Tools bolt to a robot arm through this flange, whose front must follow ISO 9409-1-40-4-M6: a 50 mm spigot, a 25 mm recess, four M6 threads on a 40 mm circle and a 6 mm pin on that circle. Behind it, 12 mm from the tool face as datum, turns the output of a reducer with a 20 mm centring bore, 3 mm deep, and eight M3 threads on a 37 mm circle. It passes up to 30 N m and carries a 6 kg tool that users change often; it works indoors, and the year's need is 1,500.

Threads that are used at every tool change call for steel, so the flange is turned from C45 and blackened; paint would spoil the fit of the 50 mm spigot. The whole rim is that spigot, 12 mm long, and the M6 threads run through the full thickness.

On the back a 20 mm spigot, 2 mm long, centres the flange in the reducer. Eight M3 screws hold it from the front, with heads sunk 3.5 mm so that the tool face stays flat. Each has to resist 30 / (8 × 0.0185) = 203 N of slip.

The two bolt circles almost coincide, so the M3 holes are turned 22.5° from the M6 threads and the pin. That leaves 1.65 mm between a counterbore and its neighbour. The recess is 6 mm deep, with a 10 mm hole through its middle. A scribed line on the rim marks the zero of the tool axis.

The part in CadQuery (millimetres):

```python
"""Tool flange."""

import cadquery as cq

CLEAR = {3: 3.4, 4: 4.5, 5: 5.5, 6: 6.6, 8: 9, 10: 11, 12: 13.5, 16: 18}
SLIP = 0.02    # off a spigot's radius
MARK_W = 2
FLANGE_OUT = 100
WRIST_TOP = 38
J6_PLATE_T = 15
J6_OUTPUT_L = 35
J6_OUTPUT_PCD = 37
FLANGE_T = FLANGE_OUT - WRIST_TOP - J6_PLATE_T - J6_OUTPUT_L
ISO_PCD, ISO_SPIGOT, ISO_RECESS, ISO_PIN = 40, 50, 25, 6  # tool face to ISO 9409-1-40-4-M6
TOOL_FLANGE = [(5, -FLANGE_T - 2), (10 - SLIP, -FLANGE_T - 2), (10 - SLIP, -FLANGE_T), (ISO_SPIGOT / 2, -FLANGE_T), (ISO_SPIGOT / 2, 0), (ISO_RECESS / 2, 0), (ISO_RECESS / 2, -6), (5, -6)]

# Turned body
flange = (
    cq.Workplane("XZ")
    .polyline(TOOL_FLANGE).close()
    .revolve(360, (0, 0, 0), (0, 1, 0))
    .faces(">Z").edges().chamfer(0.5)
    .faces("<Z").edges(cq.selectors.RadiusNthSelector(-1)).chamfer(0.5)
)

# Taps, pin hole, screw holes and witness line, all from the tool face
flange = (
    flange.copyWorkplane(cq.Workplane("XY"))
    .polarArray(ISO_PCD / 2, 45, 360, 4).hole(6)
    .pushPoints([(ISO_PCD / 2, 0)]).hole(ISO_PIN, 6.5)
    .pushPoints([(ISO_PCD / 2, 0)]).hole(ISO_PIN - 0.2, 7.5)
    .polarArray(J6_OUTPUT_PCD / 2, 22.5, 360, 8).cboreHole(CLEAR[3], 6, 3.5)
    .pushPoints([(-ISO_SPIGOT / 2, 0)]).slot2D(2 + MARK_W, MARK_W).cutBlind(-2)
)

result = flange
```
